Three pivots in each robot arm have the same problem. An M3 screw clamps a small ball bearing to a 2 mm sheet link, and only the inner ring may be clamped. We need a piece that keeps the bearing 1 mm off the sheet.

Datum is the sheet's face. The hole in the sheet is reamed to 4.2 mm, with a 0.3 mm lead-in. In one of the three places a clinch nut comes into the same hole from the back and takes up 0.9 mm of its depth.

The bearings have a 3 mm bore and inner rings 4.8 or 5.2 mm outside. Their shields lie 0.3 mm back from the face, and the outer rings' faces begin at 7.2 mm diameter.

The piece must stay in the sheet when the joint is taken apart, so that students cannot lose it. Total 3,000 a year.

A loose washer would set the gap but fall out, so this is a collar with a spigot that is pressed into the sheet. It is turned and parted off 6061-T6 bar.

The spigot is 4.23 mm in a 4.2 mm hole, a light press. It is 1 mm long: with the clinch nut's 0.9 mm it fits in the 2 mm sheet, so one bush serves all three places.

The collar is 6 mm across and 1 mm high, which gives it a seat round the hole's lead-in. A 0.3 mm chamfer reduces its working face to 5.4 mm. That covers either inner ring, stays well inside the outer rings, and cannot reach the recessed shields. The chamfer also lets the bearing slide across into place when the joint is sprung together.

The bore is 3.1 mm, a close fit on the M3 screw.

The part in build123d (millimetres):

```python
"""Pivot bush."""

from build123d import *

CLINCH_D = 4.2  # hole for the self-clinching M3 nut, which needs 4.8 from its middle to an edge
BUSH_D, BUSH_L, BUSH_SPIGOT_D, BUSH_SPIGOT_L, PIVOT_BORE = 6, 1, CLINCH_D + 0.03, 1, 3.1
LEAD_IN = 0.3


def outline(corners):
    """A polygon; a corner with a third number is rounded by it."""
    with BuildSketch() as s:
        Polygon(*[c[:2] for c in corners], align=None)
        for x, y, radius in (c for c in corners if len(c) == 3):
            fillet(s.vertices().sort_by_distance((x, y, 0))[0], radius)
    return s.sketch


length = BUSH_L

r = BUSH_D / 2
with BuildPart() as p:
    revolve(Plane.XZ * outline([(PIVOT_BORE / 2, -BUSH_SPIGOT_L), (BUSH_SPIGOT_D / 2, -BUSH_SPIGOT_L), (BUSH_SPIGOT_D / 2, 0), (r, 0),
                                (r, length - LEAD_IN), (r - LEAD_IN, length), (PIVOT_BORE / 2, length)]), Axis.Z)

result = p.part
```
